- The back of a loudspeaker panel has 23 slots that must breathe freely, yet keep out rain and grit.
- Datum: the panel's centre, seen from behind; x right, y up.
- The flat rear face is 106.4 x 76.4 mm, with 11.2 mm corners.
- The slots are 5 x 14 mm and lie within x ±42.5 and y ±24.5.
- Two metal brackets stand on the face, from y -6 up past its top edge: one from x -22.5 to -16.5, the other from x 13 to 32.5. The nearest slot is 2.5 mm from a bracket.
- The brackets are fitted after this part and must sit on the bare face.
- Outdoors, -20 to 55 °C. We need 100 a year.

Sound has to pass and drops must not, so this is a thin water-repellent polyester cloth, 0.3 mm thick, stuck on the face round the slots. The laser cuts it and seals the edge in the same pass, so it does not fray.

One piece covers all the slots. It fills the flat face exactly and stops where the edge's bevel begins, so nothing overhangs to be peeled off. For the brackets it has two notches, open at the top because the brackets run past the panel's edge. They are 0.4 mm clear of the metal on each side, which lets the brackets sit on the bare face. That still leaves 2.1 mm of glued cloth at the tightest place, between a slot and the wide bracket.

CAD program (build123d, mm):

```python
"""Rear cloth. Water-repellent polyester cloth over the ports, cut round the cheeks; the laser seals its edge."""

from build123d import *

PIVOT_Z = 95
CHEEK_XS = (-27, 22)
CHEEK_T = 6
CHEEK_FOOT = -25
CHEEK_BOX_T = 13.5
PANEL_X, PANEL_Z, PANEL_W, PANEL_H, PANEL_R = -7.5, 76, 108, 78, 12
MESH_T = 0.3
COVER_EDGE = 0.8
CUT = Mode.SUBTRACT


def block(x0, x1, y0, y1, z0, z1, mode=Mode.ADD):
    with Locations(((x0 + x1) / 2, (y0 + y1) / 2, (z0 + z1) / 2)):
        Box(x1 - x0, y1 - y0, z1 - z0, mode=mode)


def plate(size, z0, z1, at=(0, 0), mode=Mode.ADD):
    """A plate of width, length and corner radius."""
    with BuildSketch(Plane.XY.offset(z0), mode=Mode.PRIVATE) as sketch:
        with Locations(at):
            RectangleRounded(*size)
    extrude(sketch.sketch, z1 - z0, mode=mode)


def grown(size, by):
    return size[0] + 2 * by, size[1] + 2 * by, size[2] + by


PANEL = (PANEL_W, PANEL_H, PANEL_R)
CHEEK_FEET = [(x - PANEL_X - CHEEK_T / 2 - box, x - PANEL_X + CHEEK_T / 2) for x, box in zip(CHEEK_XS, (0, CHEEK_BOX_T))]
FEET_Y = PIVOT_Z + CHEEK_FOOT - PANEL_Z

with BuildPart() as cloth:
    plate(grown(PANEL, -COVER_EDGE), 0, MESH_T)
    for x0, x1 in CHEEK_FEET:
        block(x0 - 0.4, x1 + 0.4, FEET_Y - 0.4, PANEL_H, 0, MESH_T, CUT)

result = cloth.part
```
